- Carries a pinion between a motor's clutch and the first gear of a robot's lift.
- Positions along the shaft, from the bottom of the clutch's socket:
  - 0 to 5.6 mm: clutch socket, 3.3 mm square
  - 6.1 to 12.1 mm: plastic bearing, 4.4 mm round bore
  - 13.5 to 23.7 mm: spacer
  - 23.7 to 33.2 mm: pinion, 3.3 mm square bore
  - 33.2 to 39.6 mm: collar with set screw
  - 39.9 to 41.1 mm: steel bar with a 4.6 mm square hole, the outer bearing
  - 41.4 to 47.8 mm: collar with set screw
- Beyond the last collar there is free space.
- Torque up to 0.15 N m; the pinion's teeth push sideways with 25 N. 100 rpm, dry.
- Pupils push it in from outside, through the bar and the pieces inboard of it; the last collar follows.
- 20,000 a year.

The bores call for a square bar that also turns in round holes. Drawn 3.175 mm (1/8 inch) square fits the 3.3 mm sockets with 0.125 mm of play. With its corners rounded to 0.4 mm it measures 4.16 mm across them, so it runs on its corners in the 4.4 mm bearing.

In the bar's 4.6 mm square hole it does not run true. The pinion's push holds it against a side of the hole, where its centre lies 0.71 mm off on a flat and 0.22 mm off on a corner: it hops 0.49 mm four times a turn, and the pinion about 0.3 mm. So the bar's designer is asked for a second 6 mm plastic bearing with the 4.4 mm round bore, on the bar's outside in place of the last collar. It is the same three-hole block as at the motor: the shaft runs in its top hole, and two screws go through the bar's next two holes below, clear of the gear's own bearing above. In the round bore the shaft's centre lies 0.17 mm off on a flat and 0.12 mm off on a corner, so the hop falls to about 0.04 mm. The shaft is long enough for it and still stands out 3.7 mm, and the inner collar and the bottom of the socket hold it endways. Without that bearing on the bar, the shaft hops the full 0.49 mm.

Strength is no issue: 0.15 N m gives about 23 MPa of shear, and the pinion's push bends it to about 50 MPa at the corners, between the two plastic bearings. C45 is chosen because it is hard enough for set screws and for running dry on its corners.

The length is 50.8 mm, which leaves 9.7 mm outside the bar: 6 mm for the second bearing and 3.7 mm to hold at the end of threading the shaft in. Bar is sawn, faced and chamfered, then zinc plated. The chamfer takes only the corners, about 0.4 mm back, so that the end finds each square bore.

The part in CadQuery (millimetres):

```python
"""Input shaft."""

import cadquery as cq

SQUARE, SQUARE_R = 3.175, 0.4  # 1/8 inch drive shaft
SHAFTS = {"Input shaft": 50.8, "Drive shaft": 76.2, "Pivot shaft": 88.9, "Tread shaft": 101.6, "Clutch post": 11.0}
length = SHAFTS["Input shaft"]

piece = cq.Workplane("XY").rect(SQUARE, SQUARE).extrude(length).edges("|Z").fillet(SQUARE_R)

end = SQUARE / 2 + 0.1
envelope = (
    cq.Workplane("XZ")
    .polyline([(0, 0), (end, 0), (end + 1, 1), (end + 1, length - 1), (end, length), (0, length)])
    .close()
    .revolve(360, (0, 0, 0), (0, 1, 0))
)

result = piece.intersect(envelope)
```
